- The roll control surface of a drone's right wing; it swings 22° up and 28° down.
- Positions in mm: x out from the aircraft's middle, y aft of the leading edge, z above the chord plane.
- The wing's cut-out runs from x 323 to 556; its rear wall stands 0.6 ahead of the hinge axis, which lies at y 140, z 2.2.
- Three bought hinge points at x 368, 450 and 532: pins 2.4 thick and 16 long, knuckles 3.4 wide.
- A bought control horn at x 345, y 157: foot 8 × 11 below, a stem of 1.6 × 4 through the surface, and a backplate above.
- It continues the wing's section, which has 2 % camber and is 11 % thick inboard and 9 % outboard, and whose trailing edge runs from y 199 inboard to y 176 outboard and is 3 thick.
- Air load up to 5 N. Outdoor use; 1,500 a year.

At 5 N the load is small, so low weight and free movement come first. The aileron is moulded in bead foam as one solid piece, 229 mm long, with 2 mm of air at each end.

Its nose starts 0.6 mm behind the hinge axis and slopes back at 28° below and 22° above. Each slope turns just upright at the end of its travel, so the surface never touches the wing and the gap on the axis stays above 1.1 mm.

The hinge pins are glued into holes of 2.5 mm that reach 16.5 mm from the hinge axis, formed by core pins in the mould, and a notch at each clears the knuckle. Horn foot and backplate sit in shallow flats on either face and clamp the foam between them, joined by a slot for the stem. The mould parts from the hinge to the trailing edge, tilted 3° to follow the section.

CAD program (build123d, mm):

```python
"""Right aileron."""

import math
from functools import cache
from build123d import *

DRAFT, FOAM_DRAFT = 1, 2
GLUE = 0.1  # glue line
HALF_SPAN, JOINT_X, RIB_W = 600, 100, 10
WING_X = JOINT_X + RIB_W
ROOT_CHORD, TIP_CHORD = 221, 172
ROOT_THICKNESS, TIP_THICKNESS, CAMBER = 0.12, 0.09, 0.02  # NACA four-digit sections
AFT_THINNING = 0.25  # the cambered ones run out slimmer, as sections for low speeds do
TRAILING_T = 3  # blunt trailing edge
TIP_X, TIP_TURN, TIP_SWEEP = 574, 80, 110
AILERON_X, AILERON_Y, AILERON_GAP = (323, 556), 140, 2
AILERON_Z, AILERON_UP, AILERON_DOWN = 2.2, 22, 28
AILERON_HINGE_X = (368, 450, 532)
HINGE_GAP = 0.6
HINGE_PIN_D = 2.4
HINGE_PIN_L = 16
KNUCKLE_W = 3.4
AILERON_HORN = (345, 157)
ARM_T = 1.6
HORN_FOOT = (8, 11)
HORN_STEM = 4
CUT, KEEP = Mode.SUBTRACT, Mode.INTERSECT


def at_x(x):
    """Sketch plane (y, z); a positive depth goes to the right."""
    return Plane.YZ.offset(x)


def at_y(y):
    """Sketch plane (x, z); a positive depth goes forward."""
    return Plane.XZ.offset(-y)


def at_z(z):
    """Sketch plane (x, y); a positive depth goes up."""
    return Plane.XY.offset(z)


def poly(plane, points, r=0):
    with BuildSketch(plane) as sketch:
        Polygon(*points, align=None)
        if r:
            fillet(sketch.vertices(), r)
    return sketch.sketch


def rect(plane, u0, u1, v0, v1, r=0):
    return poly(plane, [(u0, v0), (u1, v0), (u1, v1), (u0, v1)], r)


def patch(plane, u, v, w, h, r=0):
    return rect(plane, u - w / 2, u + w / 2, v - h / 2, v + h / 2, r)


def pin(start, way, d, length):
    return Solid.make_cylinder(d / 2, length, Plane(start, z_dir=way))


def slope(degrees):
    return math.tan(math.radians(degrees))


def foil_z(share, side, length, depth, camber):
    """Height of the upper (1) or lower (-1) face at that share of the chord."""
    half = 5 * (0.2969 * share ** 0.5 - 0.126 * share - 0.3516 * share ** 2 + 0.2843 * share ** 3 - 0.1036 * share ** 4)
    half *= 1 - AFT_THINNING * share ** 3 * (camber > 0)
    return 4 * camber * length * share * (1 - share) + side * (half * depth + TRAILING_T / 2 * share ** 4)


def foil_points(nose, length, depth, camber, grow=0, reach=1, count=16, crowd=0.9):
    """(y, z) from the upper trailing edge round the nose to the lower one, grown outward by grow; they crowd at the nose, and at 1 as much at the tail."""
    def point(turn):
        share = reach * (1 - math.cos(crowd * turn)) / (1 - math.cos(crowd * math.pi))
        return Vector(nose + share * length, foil_z(share, 1 if turn < 0 else -1, length, depth, camber))

    points = []
    for k in range(-count, count + 1):
        turn = math.pi * k / count
        inside = turn * (1 - 0.01 * (abs(k) == count))
        way = (point(inside + 0.001) - point(inside - 0.001)).normalized()
        here = point(turn) + Vector(way.Y, -way.X) * grow + Vector(grow * (1 - math.cos(turn)) / 2, 0)
        points.append((here.X, here.Y))
    return points


def ring(points):
    curve = Edge.make_spline([Vector(p) for p in points], parameters=list(range(len(points))))
    return Wire([curve, Edge.make_line(points[-1], points[0])])


def foil(x, section, grow=0, reach=1):
    return ring([(x, y, z) for y, z in foil_points(*section, grow, reach)])


def wing_section(x):
    """Leading edge, chord, thickness and camber of the wing at x."""
    out = max(x - JOINT_X, 0) / (HALF_SPAN - JOINT_X)
    whole, depth = ROOT_CHORD + (TIP_CHORD - ROOT_CHORD) * out, ROOT_THICKNESS * ROOT_CHORD * (1 - out) + TIP_THICKNESS * TIP_CHORD * out
    turn = math.asin(max(x - TIP_X, 0) / (HALF_SPAN - TIP_X) * math.sin(math.radians(TIP_TURN)))
    nose = TIP_SWEEP * (1 - math.cos(turn))
    return nose, whole - nose, depth * (0.15 + 0.85 * math.cos(turn)), CAMBER


def skin_z(section, y, side):
    nose, length, depth, camber = section
    return foil_z((y - nose) / length, side, length, depth, camber)


@cache
def wing_panel():
    """The straight part of the right wing."""
    return Solid.make_loft([foil(x, wing_section(x)) for x in (WING_X, (WING_X + TIP_X) / 2, TIP_X)])


def hinge_pin(place, way, length=HINGE_PIN_L + 0.5):
    """The hole for a hinge point's fixed (-1) or moving (1) half."""
    return pin((0, 0, 0), (0, way, 0), HINGE_PIN_D + GLUE, length).moved(place)


def hinge_notch(place, way):
    """Room for the knuckle, drafted up and down from the hinge."""
    with BuildPart() as notch:
        extrude(rect(at_z(0), -KNUCKLE_W / 2 - 0.4, KNUCKLE_W / 2 + 0.4, -way, way * 2.6), amount=14, both=True, taper=-FOAM_DRAFT)
    return notch.part.moved(place)


AILERON_HINGES = [Pos(x, AILERON_Y, AILERON_Z) for x in AILERON_HINGE_X]


def horn_seats(section, y):
    """Heights of the flats under a horn's foot and under its backplate."""
    return [round(skin_z(section, y + HORN_FOOT[1] / 2, side) - side * 0.3, 1) for side in (-1, 1)]


def horn_slot(x, y, seats):
    with BuildPart() as slot:
        extrude(patch(at_z(seats[0]), x, y, ARM_T + GLUE, HORN_STEM + GLUE), amount=seats[1] - seats[0], taper=-DRAFT)
    return slot.part


def horn_room(x, y, seats):
    with BuildPart() as room:
        for z, way in zip(seats, (-1, 1)):
            extrude(patch(at_z(z), x, y, HORN_FOOT[0] + 0.3, HORN_FOOT[1] + 0.3, 1.5), amount=way * 5, taper=-FOAM_DRAFT)
        add(horn_slot(x, y, seats))
    return room.part


def bevelled(up, down):
    """What is left of a control surface behind its hinge, which lies along x."""
    nose = [(HINGE_GAP, 0), (HINGE_GAP + 15 * slope(down), -15), (90, -15), (90, 15), (HINGE_GAP + 15 * slope(up), 15)]
    with BuildPart() as room:
        extrude(poly(at_x(-30), nose), amount=300)
    return room.part


AILERON_SEATS = horn_seats(wing_section(AILERON_HORN[0]), AILERON_HORN[1])
AILERON_PARTING = Plane((0, AILERON_Y + HINGE_GAP, AILERON_Z), (1, 0, 0), (0, math.sin(math.radians(3)), math.cos(math.radians(3))))


@cache
def make_right_aileron():
    x0, x1, lean = AILERON_X[0] + AILERON_GAP, AILERON_X[1] - AILERON_GAP, 16 * slope(FOAM_DRAFT)
    ends = [(x0, 0), (x0 + lean, -16), (x1 - lean, -16), (x1, 0), (x1 - lean, 16), (x0 + lean, 16)]
    with BuildPart() as part:
        add(wing_panel())
        extrude(AILERON_PARTING.location * poly(at_y(80), ends), amount=100, dir=-AILERON_PARTING.y_dir, mode=KEEP)
        add(bevelled(AILERON_UP, AILERON_DOWN).moved(Pos(AILERON_X[0], AILERON_Y, AILERON_Z)), mode=KEEP)
        add(horn_room(*AILERON_HORN, AILERON_SEATS), mode=CUT)
        for place in AILERON_HINGES:
            add(hinge_notch(place, 1), mode=CUT)
            add(hinge_pin(place, 1), mode=CUT)
    return part.part


result = make_right_aileron()
```
